- Holds a bearing on the end of a pin, in six pivots of a palletizing robot: four with taper roller bearings, two with ball-jointed rod ends.
- One M10 screw in the pin's end pulls it down with about 20 kN. The pin's tip lies 0.5 mm below the bearing's face and must not be touched.
- Taper bearing: bore 30 mm with a corner of 1 mm; its face is 46 mm across.
- Rod end's ball: bore 25 mm, flat face 29.6 mm across.
- Room above the taper bearing: 10.5 mm to a cap, and the screw's head takes 5.5 mm of it. The head is 17.5 mm across.
- Yearly need: 1800.

Under its screw this washer is a bridge: the head presses in the middle, and only the rim rests on the bearing. On the 30 mm bore, 20 kN acts over about 7.3 mm between head and rim. Spread round the ring, that is 23 N m on a section of 13.5 × 4² / 6 = 36 mm³, or some 640 MPa.

Plain C45 would dish and let the clamp go slack. Hardened and tempered 42CrMo4 yields above 900 MPa at this thickness.

More thickness would help, but the cap leaves 5 mm at most. The washer is 4 mm thick, which keeps 1 mm free above the head. At 38 mm in diameter it covers the rim of either bore, so one piece serves all six places.

The hole is 11 mm. Washers are turned, drilled and parted off the bar; the parted face is skimmed before hardening, so that both sides bear flat.

The part in CadQuery (millimetres):

```python
"""End washer."""

import cadquery as cq

CLEARANCE = {3: 3.4, 4: 4.5, 5: 5.5, 6: 6.6, 8: 9, 10: 11, 12: 13.5, 16: 17.5}

END_WASHER, END_BOLT = (38, 4), 10  # hardened and tempered: it bridges the bore of a cone or a ball under its screw

d, t = END_WASHER

result = (
    cq.Workplane("XY")
    .circle(d / 2)
    .extrude(t)
    .faces("|Z")
    .edges()
    .chamfer(0.5)
    .faces(">Z")
    .workplane()
    .hole(CLEARANCE[END_BOLT])
)
```
